We need the cover for a tricycle's seat pad. The pad is a 12 mm plywood board with 28 mm of foam glued on top. Together they measure 288 × 223 × 40 mm, with 84 mm corners in plan and a 5 mm radius round the top edge.

The board's underside rests on a steel plate, 150 × 140 mm, at its centre, and must sit flat on it. Outside the plate the underside is free, but the frame's beam, 35 mm wide, runs 3 mm below it from front to rear. A 3 mm piping is sewn round the top edge afterwards.

Children slide on and off it in wet clothes, adults of 80 kg will sit on it, and it may stay out in the rain. It must not work loose at the edges. 10,000 a year.

Wet clothes and rain call for a skin that sheds water, and the rounded pad for one that stretches. Vinyl on a knitted backing does both. At 1 mm thick it follows the 5 mm top edge and the 84 mm corners, and brings the seat to 290 × 225 mm.

The cover is one piece, pulled down over foam and board. It turns under the board by 14 mm all round, where it is glued and stapled. The edge is then held by the board and out of reach of sliding legs.

The opening left underneath is 260 × 195 mm. The 150 × 140 mm plate sits well inside it, so the board rests on steel and not on a fold of vinyl. Where the turned edge crosses the beam, its 1 mm leaves 2 mm of the 3 mm gap, so it must lie flat there, without a pleat.

CAD program (FreeCAD, mm):

```python
"""Seat cover."""

import FreeCAD as App
import Part
from FreeCAD import Vector

SEAT = (290, 225)
SEAT_R = 85
BOARD_T = 12
PAD_T = 28
COVER_T = 1
COVER_WRAP = 15


def seat_block(inset, low, high, edge):
    length = SEAT[0] - 2 * inset
    width = SEAT[1] - 2 * inset
    block = Part.makeBox(
        length, width, high - low, Vector(-length / 2, -width / 2, low)
    )
    corners = [
        e for e in block.Edges if abs(e.Vertexes[0].Z - e.Vertexes[-1].Z) > 1e-6
    ]
    block = block.makeFillet(SEAT_R - inset, corners)
    if edge:
        rim = [
            e for e in block.Edges if all(abs(v.Z - high) < 1e-6 for v in e.Vertexes)
        ]
        block = block.makeFillet(edge, rim)
    return block


SEAT_EDGE = 6

cover = (
    seat_block(0, -COVER_T, BOARD_T + PAD_T + COVER_T, SEAT_EDGE)
    .cut(seat_block(COVER_T, 0, BOARD_T + PAD_T, SEAT_EDGE - COVER_T))
    .cut(seat_block(COVER_WRAP, -COVER_T, 0, 0))
)

result = cover
Part.show(result)
```
